This is the top and outer side of a hoist's wheel box, 1,200 mm long, 200 mm high and 174 mm wide; a flat plate closes the inner side. From mid-length and the lower edge, a 25 mm drive shaft with a 32 mm spacer round it passes at −430 and 85 mm, its flange bearing on four M10 bolts at 70 mm square, and a 25 mm idler pin at +430 and 85 mm. Both 200 mm wheels need access from above, under 160 x 250 mm covers with M6 screws at 140 x 220 mm. The drive wheel must also be seen from outside, above its bearing. At mid-length an upright stands 3 mm off the inner face, with shims between, and its locating wedge, 100 mm wide and 8 mm thick, reaches 5 mm in at the inner top edge, and an M20 cable gland stands 47 mm from the inner face. The box carries 2.7 kN in corrosive splash; 40 are made a year, by a shop whose press brake can't fold deep channels.

The box is too deep and narrow for the press brake to fold as a channel. I make this piece an angle with one bend, and leave the inner side to the flat plate. Stainless 304, 4 mm thick, is laser cut, folded, welded and painted.

Two windows, 100 x 180 mm, sit over the wheels at ±435 mm. Round each are four 8.7 mm holes for clinch nuts, because the sheet is too thin for a lasting M6 thread. The four along the bend lie only 3.7 mm from its start, where folding pulls a hole out of round, so they are lasered as 5 mm pilots and drilled to 8.7 mm after folding.

The shaft's hole is 36 mm, so the 32 mm spacer passes through. The idler pin's is 26 mm, which leaves the fit to a reamed pad welded behind. The bearing's 11 mm bolt holes also lead to a thicker pad. A 24 x 10 mm slot, 57 mm above the shaft, clears the bearing and shows the wheel.

A notch 104 mm long and 7 mm deep in the top's inner edge lets the wedge drop in. Beside it is a 20.5 mm hole for the gland.

CAD program (build123d, mm):

```python
"""Top and outer side of the wheel box. x runs outward from mid-width, y along from mid-length, z up from the lower edge; the inner face is at x = -87."""

from build123d import *

LID_T = 1.5
SHEET_T = 3
WALL_T = 4
PLATE_T = 6
BLOCK_T = 8
BEND_R = {LID_T: 1.5, SHEET_T: 4, WALL_T: 5, PLATE_T: 9, BLOCK_T: 12}  # inside radius for each thickness
CLEAR = {4: 4.5, 5: 5.5, 6: 6.6, 8: 9, 10: 11, 12: 13.5, 16: 17.5, 18: 18.5, 20: 20.5, 22: 22.5}
CLINCH_D = 8.7
RAIL_TOP = 1185
RAIL_X = 660
FRAME_Z, FRAME_H, FRAME_L, CARRIAGE_W = 1200, 200, 1200, 174
INNER_X = RAIL_X - CARRIAGE_W / 2
HATCH_Y = 435
HATCH_HOLES = (70, 110)
WINDOW = (100, 180)
SIGHT_SLOT, SIGHT_Z = (24, 10), 1342
ARCH_Y, ARCH_X = -255, (625, 665)  # glands of the hoist's other wheel box, not cut here
BRACKET_HOLES = (18, 1240)
LIMIT_BRACKET_Y = 280
BRACKET_BOLT_Y = [y + s * BRACKET_HOLES[0] for y in (0, -LIMIT_BRACKET_Y, LIMIT_BRACKET_Y) for s in (1, -1)]
WHEEL_D = 200
AXLE_Y = 430
AXLE_Z = RAIL_TOP + WHEEL_D / 2
DRIVE_D = 25
SHAFT_PASS = 36
UCF = {25: dict(side=95, holes=35, bolt=10, flange=14, boss=70, high=27, ring=34, total=36),
       35: dict(side=117, holes=46, bolt=12, flange=16, boss=92, high=34, ring=47, total=44.5)}  # UCF205, UCF207
B6205 = (25, 52, 15, 33.6)
PORTAL_X = INNER_X - SHEET_T  # the upright's face; shims fill the gap between it and the box
COLUMN_SEAT = (100, 80, 36)
BOX_DUCT = 50
CARRIAGE_EARTH = (595, -170)
LOW = (Align.CENTER, Align.CENTER, Align.MIN)
DOWN = (0, 0, -1)
BOTH = (1, -1)


def four(x, y):
    return [(sx * x, sy * y) for sx in BOTH for sy in BOTH]


def drill(points, way, d, depth):
    """Holes of diameter d that start at the points and run along way."""
    with Locations(*[Plane(p, z_dir=way).location for p in points]):
        Cylinder(d / 2, depth, align=LOW, mode=Mode.SUBTRACT)


def block(xs, ys, zs, mode=Mode.ADD):
    with Locations((sum(xs) / 2, sum(ys) / 2, sum(zs) / 2)):
        Box(abs(xs[1] - xs[0]), abs(ys[1] - ys[0]), abs(zs[1] - zs[0]), mode=mode)


def folded_section(plane, t, *outside):
    """Sheet of thickness t, folded square along its outside line, which runs anticlockwise."""
    ways = [(Vector(b) - Vector(a)).normalized() for a, b in zip(outside, outside[1:])]
    inward = [Vector(-w.Y, w.X) * t for w in ways]
    shifts = [inward[0], *(a + b for a, b in zip(inward, inward[1:])), inward[-1]]
    inside = [Vector(p) + s for p, s in zip(outside, shifts)]
    with BuildSketch(plane) as section:
        with BuildLine():
            FilletPolyline(*outside, radius=BEND_R[t] + t)
            FilletPolyline(*inside, radius=BEND_R[t])
            Line(outside[0], inside[0])
            Line(outside[-1], inside[-1])
        make_face()
    return section.sketch


def axle_holes():
    """In each wall of a carriage, along it and up: (diameter, y, z)."""
    axle = AXLE_Z - FRAME_Z
    return [(SHAFT_PASS, -AXLE_Y, axle), (B6205[0] + 1, AXLE_Y, axle), *[(CLEAR[10], y - AXLE_Y, axle + z) for y, z in four(*[UCF[DRIVE_D]["holes"]] * 2)]]


side = 1

half, inward = side * CARRIAGE_W / 2, (-side, 0, 0)
outside = [(half, 0), (half, FRAME_H), (-half, FRAME_H)]
with BuildPart() as part:
    extrude(folded_section(Plane.XZ, WALL_T, *outside[::side]), FRAME_L / 2, both=True)
    with BuildSketch(Plane.XY.offset(FRAME_H)):
        with Locations((0, HATCH_Y), (0, -HATCH_Y)):
            RectangleRounded(*WINDOW, 12)
    extrude(amount=-WALL_T, mode=Mode.SUBTRACT)
    drill([(x, y + s * HATCH_Y, FRAME_H) for x, y in four(*HATCH_HOLES) for s in BOTH], DOWN, CLINCH_D, WALL_T)
    for d, y, z in axle_holes():
        drill([(half, y, z)], inward, d, WALL_T)
    with BuildSketch(Plane.YZ.offset(half)):
        with Locations((-AXLE_Y, SIGHT_Z - FRAME_Z)):
            SlotOverall(*SIGHT_SLOT)
    extrude(amount=-side * WALL_T, mode=Mode.SUBTRACT)
    block((-half, side * (BLOCK_T - 1) - half), (-COLUMN_SEAT[0] / 2 - 2, COLUMN_SEAT[0] / 2 + 2), (FRAME_H - WALL_T, FRAME_H), Mode.SUBTRACT)
    if side > 0:
        drill([(PORTAL_X + BOX_DUCT - RAIL_X, 0, FRAME_H)], DOWN, CLEAR[20], WALL_T)
    else:
        drill([(RAIL_X - x, ARCH_Y, FRAME_H) for x in ARCH_X], DOWN, CLEAR[20], WALL_T)
        drill([(RAIL_X - CARRIAGE_EARTH[0], CARRIAGE_EARTH[1], FRAME_H)], DOWN, CLEAR[6], WALL_T)
        drill([(half, y, BRACKET_HOLES[1] - FRAME_Z) for y in BRACKET_BOLT_Y], inward, CLEAR[8], WALL_T)

result = part.part
```
